Design the plate that carries the drive of a bench shaker and keeps the instrument from walking. It should add at least 2 kg low down. Datum: top face z = 0, centre of shaking x = y = 0.

Three upright shafts stand at (0, -10) and (±55, 35). Each runs in two flanged ball bearings, 16 mm outside, 5 mm wide, with a flange of 18 x 1.1 mm. At 1,400 rpm one shaft may take 18 N sideways, 13.4 mm above the top face. A hand may press one down with 150 N.

A motor of 42 mm diameter passes through at (0, 48). It hangs on a bracket under the plate with M4 screws at (±29, 48), and slides 4 mm along y to tension a belt.

The housing's bosses meet the top face at (±84, ±42), with M4 screws from below. M4 foot screws enter from below at (±84, -62) and (±84, 70). Drain spouts, 12 mm, pass at (±52, -67). Hand recesses limit the width to 197 mm. Yearly need: 1,000.

Ballast and bearing housing can be the same piece. A 184 x 148 mm plate of 12 mm mild steel weighs about 2.3 kg after its cut-outs.

The thickness also lets both bearings of a shaft share one bore, with their flanges outside and their centres 8.7 mm apart. The 18 N load then puts 18 x (15.3 + 8.7) / 8.7 = 50 N on the upper bearing, whose flange also passes the downward press into the plate.

The outline, the motor's opening and the notches for the spouts are laser-cut. The opening is 44 mm wide and 48 mm long, which leaves the motor its 4 mm of travel. A laser edge is no bearing fit, so the three seats are bored to 16.03 mm in one set-up and the outer rings are bonded in. Spot faces, 20 mm across and nominally 0.5 mm deep, are cut to 11.5 mm above the underside, which takes the plate's thickness tolerance out of the shaft's stack. Zinc plating keeps off rust.

CAD program (OpenSCAD, mm):

```openscad
// Chassis. Here z = 0 is the underside; the brief's datum, the top face, is at z = 12.

$fn = 96;

SPOUTS = [[-52, -67], [52, -67]];
SPOUT_D = 12;
BODY_BOSSES = [for (y = [-42, 42], x = [-84, 84]) [x, y]];
FEET = [for (y = [-62, 70], x = [-84, 84]) [x, y]];
CRANKS = [[0, -10], [-55, 35], [55, 35]];  // the first is driven
CHASSIS = [184, 148];
CHASSIS_Y = 5;
CHASSIS_T = 12;
HOUSING_D = 16.03;
SPOT_D = 20;
SPOT_DEPTH = 0.5;  // spot faces take the plate's own thickness out of the shaft's stack
MOTOR_AT = [0, 48];
MOTOR_D = 42;
BRACKET_SLOTS = [[-29, 0], [29, 0]];
MOTOR_SHIFT = 4;
CHASSIS_TAPS = concat(FEET, [for (s = BRACKET_SLOTS) MOTOR_AT + s]);

eps = 0.01;

module rounded_rect(size, r) {
    offset(r) square([size[0] - 2 * r, size[1] - 2 * r], center = true);
}

module chassis_face() {
    difference() {
        translate([0, CHASSIS_Y]) rounded_rect(CHASSIS, 6);
        translate(MOTOR_AT)
            hull()
                for (y = [-MOTOR_SHIFT / 2, MOTOR_SHIFT / 2])
                    translate([0, y]) circle(d = MOTOR_D + 2);
        for (p = SPOUTS)
            translate(p) rounded_rect([SPOUT_D + 4, SPOUT_D + 4], 5);
    }
}

module holes(points, r) {
    for (p = points)
        translate([p[0], p[1], -eps]) cylinder(r = r, h = CHASSIS_T + 2 * eps);
}

difference() {
    linear_extrude(CHASSIS_T) chassis_face();
    holes(CRANKS, HOUSING_D / 2);
    for (p = CRANKS)
        translate([p[0], p[1], CHASSIS_T - SPOT_DEPTH])
            cylinder(d = SPOT_D, h = SPOT_DEPTH + eps);
    holes(BODY_BOSSES, 2.25);
    holes(CHASSIS_TAPS, 2);
}
```
